- A solder island on a ceramic plate, where a thyristor's gate link meets the lead to the outside. Pulses stay below 1 A.
- Measured from the ceramic's edge: a power track begins 4.8 mm in. Copper must stay 1 mm from that track and from the edge.
- Three islands lie side by side at 6 mm pitch, also 1 mm apart.
- Two feet are soldered on, side by side along the row: a lead's foot, 2 × 2.2 mm, and a link's foot, 1.1 × 0.8 mm, which may arrive up to 23° askew.
- 180,000 a year, bonded to the ceramic in a furnace along with 0.3 mm tracks.

Current decides nothing here; room for two solder joints does. The gaps leave 4.8 − 1 − 1 = 2.8 mm across the row and 6 − 1 = 5 mm along it, and I use all of both. The 2.2 mm foot then has 0.6 mm to share across the row, and the two feet can stand about half a millimetre apart.

The pad is blanked from the same 0.3 mm oxygen-free foil as the tracks, so all the copper on that face finishes level and goes through the furnace together. The corners have a 0.4 mm radius. The pad is symmetrical, so it fits its jig pocket either way round.

CAD program (CadQuery, mm):

```python
"""Gate pad, drawn about its own middle with its underside at z = 0; BUS_Y and COPPER_Y are measured from the ceramic's middle, not its edge."""

import cadquery as cq

WELL_PITCH = 6
CERAMIC_W = 43.6
FOIL_T = 0.3
MARGIN = 1
GAP = 1
FOIL_R = 0.4
BUS_Y = 17
COPPER_Y = CERAMIC_W / 2 - MARGIN
GATE_PAD_W = COPPER_Y - BUS_Y - GAP

result = (
    cq.Workplane("XY")
    .box(WELL_PITCH - GAP, GATE_PAD_W, FOIL_T, centered=(True, True, False))
    .edges("|Z")
    .fillet(FOIL_R)
)
```
